Two rotary controls go in a small housing on the left flank of an operator's panel. Thirty a year.

Axes: x across, y up, z toward the operator, with z = 0 at the front of the housing's lid and the origin at its middle. The lid is 3 mm sheet, 72 x 138, with screws at (±29, ±62). The controls sit in it at (0, ±31); each is 22 in diameter with a nut about 30 across, and reaches 36 behind the front.

The panel's side wall is plastic, 4 mm thick, at x = 36. It is flat down to y = -64; below that the panel's edge is bevelled at 45 degrees, away from the housing. Two 3.5 mm tapping screws come through it from inside, at y = 0 and 58, z = -30, with 12 mm left to bite. Wires enter through a 12 mm hole there at y = 0, z = -44. Depth may go to 70. It gets knocks from hands, no other load.

Thirty housings don't pay for a mould, and a folded sheet box would need loose brackets for the side screws. Sintered PA12 lets me build the screw posts in.

The box is 72 x 138 mm and 60 mm deep with the lid on, with 3 mm walls. I leave the side toward the panel open: the panel's own wall closes it down to y = -64, and the wires come straight in. Below that the panel's bevel would leave a slit 1.4 mm wide beside a plain lower wall, which lets dust in. So the end of that wall carries a wedge, as long as the wall is deep, that stands 4.7 mm out past the open side and fills the bevel. The bevel is 5 x 5 mm there; the wedge is 0.3 mm smaller each way, so that it can't hold the box off the flat wall. That leaves a gap of 0.2 mm, about what two sintered faces leave between them anyway.

Two bars, 16 mm wide and 10 mm thick, run from the far wall to the open side, behind the two side screws. They stiffen the box and give each screw a 2.8 mm pilot hole 14 mm deep. At y = 0 and 58 they pass between and beside the controls' nuts, and leave 22 mm behind them for the wires.

Four 10 mm posts, grown into the walls, take the lid's screws. The two outer corners are rounded to 5 mm where hands brush past; the wall thins to 2.2 mm there.

The part in OpenSCAD (millimetres):

```openscad
// Knob box.

$fn = 96;

T3 = 3.04;
SIDE_BOX = [72, 138, 60];
BOX_LID_SCREWS = [for (u = [-29, 29], v = [-62, 62]) [u, v]];
BOX_SCREWS = [0, 58];
BEVEL_WEDGE = 4.7;  // the panel's bevel is 5 beside the lower wall; the rest is play
eps = 0.01;

w = SIDE_BOX[0];
h = SIDE_BOX[1];
deep = SIDE_BOX[2];

module block(x, y, z) {
    translate([x[0], y[0], z[0]])
        cube([x[1] - x[0], y[1] - y[0], z[1] - z[0]]);
}

// A hole down from the origin, along -z.
module drill(d, depth) {
    translate([0, 0, -depth])
        cylinder(d = d, h = depth + eps);
}

module knob_box_outline() {
    hull() {
        for (side = [-1, 1])
            translate([5 - w / 2, side * (h / 2 - 5)])
                circle(r = 5);
        translate([0, -h / 2])
            square([w / 2, h]);
    }
}

difference() {
    union() {
        difference() {
            translate([0, 0, -deep])
                linear_extrude(deep - T3)
                    knob_box_outline();
            block([3 - w / 2, w / 2 + eps], [3 - h / 2, h / 2 - 3], [3 - deep, 0]);
        }

        // fills the panel's bevel
        translate([0, 0, -deep])
            linear_extrude(deep - T3)
                polygon([
                    [w / 2, -h / 2],
                    [w / 2 + BEVEL_WEDGE, -h / 2],
                    [w / 2, BEVEL_WEDGE - h / 2]
                ]);

        for (v = BOX_SCREWS)
            block([3 - w / 2, w / 2], [v - 8, v + 8], [-35, -25]);

        for (p = BOX_LID_SCREWS)
            translate([p[0], p[1], -20])
                cylinder(d = 10, h = 20 - T3);
    }

    for (p = BOX_LID_SCREWS)
        translate([p[0], p[1], -T3])
            drill(2.8, 14);

    for (v = BOX_SCREWS)
        translate([w / 2, v, -30])
            rotate([0, 90, 0])
                drill(2.8, 14);
}
```
